A user turns this shaft by a small lever to slide an indexing pin 17 mm in and out of a dividing head's body; the pin has a module 1, 20 degree rack whose pitch line runs 6.3 mm from the shaft's axis, 45.5 mm below the body's side face. The shaft runs in a 14 mm bore, 53.5 mm deep from that face, and is kept in by the 5 mm tip of a set screw centred 8.5 mm deep and reaching to 5.3 mm from the axis. On the face lies a 15 x 21 mm wave washer, 1.5 mm high when fitted, which should press on the shaft for friction; the lever has an M8 end 11 mm long, the last 9 mm of it threaded, and sits 8 mm above the face, and another lever sweeps past 16 mm above it. We build 1,200 a year.

Twelve teeth of module 1 have a 6 mm pitch radius, so 17 mm of pin travel takes 17/6 rad, or 162 degrees, a comfortable sweep. Twelve teeth at 20 degrees would be undercut, and avoiding that takes a profile shift of (17 - 12)/17 = 0.29. I use 0.3, which also puts the rack's pitch line at 6.3 mm.

The tooth tips stay at the journal's 13.96 mm, so the shaft slides in from outside. Beside the teeth a 9.2 mm neck gives the hob room to run out. A groove 5.25 mm wide and 10 mm across takes the set screw's tip, so the shaft turns but can't come out.

The 20 mm knob presses on the wave washer and ends 14.5 mm above the face, under the other lever. It is tapped M8 from the side. The piece is C45, turned, hobbed, hardened and blackened.

The model, in OpenSCAD:

```openscad
// Pinion shaft. z runs along it, out of the body: z = 0 is level with the pin's axis, and the body's side face is at z = HALF.

$fn = 96;

PITCH = [[3, 0.5], [4, 0.7], [5, 0.8], [6, 1], [8, 1.25], [10, 1.5]];  // ISO coarse threads
FIT = 0.04;
EDGE = 0.5;
HALF = 45.5;
RACK_M = 1;
SPUR_TEETH = 12;
SPUR_D = 14;
SPUR_HALF = 6;
SPUR_SHIFT = 0.3;  // keeps the pinion's roots whole; its tips stay at the journal's size
KEEPER_Y = 37;
KEEPER_GROOVE = 10;
KNOB_D = 20;
KNOB_AT = HALF + 1.5;
LEVER_THREAD = 8;
LEVER_TAPPED = 12;
KNOB_END = 60;
LEVER_Y = 53.5;
SPUR_LEVER_AT = 190;
BACKLASH = 0.08;
eps = 0.01;

function polar(r, angle) = r * [cos(angle), sin(angle)];

// The involute of an angle in degrees, itself in radians.
function involute(a) = tan(a) - a * PI / 180;

// The centre of the circle through three points.
function centre(a, b, c) =
    let (u = b - a, v = c - a)
    a + [v.y * (u * u) - u.y * (v * v), u.x * (v * v) - v.x * (u * u)] / (2 * cross(u, v));

// Points along the arc from a through b to c, less than half a turn, in n steps.
function arc(a, b, c, n) =
    let (
        m = centre(a, b, c),
        from = a - m,
        to = c - m,
        start = atan2(from.y, from.x),
        sweep = atan2(cross(from, to), from * to)
    )
    [for (i = [0:n]) m + polar(norm(from), start + sweep * i / n)];

// Places its children r from the z axis, with their own z pointing outward.
module radial(angle, r, z = 0) {
    rotate([0, 0, angle])
        translate([r, 0, z])
            rotate([0, 90, 0])
                children();
}

// A blind thread, drilled three pitches deeper.
module tapped(d, depth) {
    pitch = lookup(d, PITCH);
    drilled = depth + 3 * pitch;
    translate([0, 0, -depth])
        cylinder(d = d, h = depth + eps);
    translate([0, 0, -drilled])
        cylinder(d = d - pitch, h = drilled + eps);
}

// One gap of an involute wheel, centred on +x; flanks are arcs through three points of the involute.
module tooth_gap(module_size, teeth, angle, tip, root, play) {
    pitch = module_size * teeth / 2;
    base = pitch * cos(angle);
    foot = max(base, root);
    flank = [
        for (r = [foot, (foot + tip) / 2, tip + 0.1])
            polar(r, 90 / teeth
                + (play / 2 / pitch - involute(angle) + involute(acos(base / r))) * 180 / PI)
    ];
    other = [for (p = flank) [p.x, -p.y]];
    bottom = root < base ? arc(other[0], [root, 0], flank[0], 24) : [];

    translate([0, 0, -SPUR_HALF - eps])
        linear_extrude(2 * SPUR_HALF + 2 * eps)
            polygon(concat(
                arc(flank[0], flank[1], flank[2], 12),
                [[tip + 1, 0]],
                arc(other[2], other[1], other[0], 12),
                [for (i = [1:1:len(bottom) - 2]) bottom[i]]
            ));
}

module pinion_shaft_blank() {
    neck = (RACK_M * (SPUR_TEETH - 2.5) - 0.3) / 2;
    r = (SPUR_D - FIT) / 2;
    groove = KEEPER_GROOVE / 2;
    knob = KNOB_D / 2;
    rotate_extrude()
        polygon([
            [0, -SPUR_HALF], [r - EDGE, -SPUR_HALF], [r, -SPUR_HALF + EDGE], [r, SPUR_HALF],
            [neck, SPUR_HALF], [neck, 18], [r, 18], [r, KEEPER_Y - 2.55],
            [groove, KEEPER_Y - 2.55], [groove, KEEPER_Y + 2.7], [r, KEEPER_Y + 2.7], [r, KNOB_AT],
            [knob, KNOB_AT], [knob, KNOB_END - 1.5], [knob - 1.5, KNOB_END], [0, KNOB_END],
        ]);
}

root = RACK_M * (SPUR_TEETH / 2 + SPUR_SHIFT - 1.25);
thicker = 2 * SPUR_SHIFT * RACK_M * tan(20);

difference() {
    pinion_shaft_blank();
    for (k = [0:SPUR_TEETH - 1])
        rotate([0, 0, (k + 0.5) * 360 / SPUR_TEETH])
            tooth_gap(RACK_M, SPUR_TEETH, 20, SPUR_D / 2, root, BACKLASH - thicker);
    radial(SPUR_LEVER_AT, KNOB_D / 2, LEVER_Y)
        tapped(LEVER_THREAD, LEVER_TAPPED);
}
```
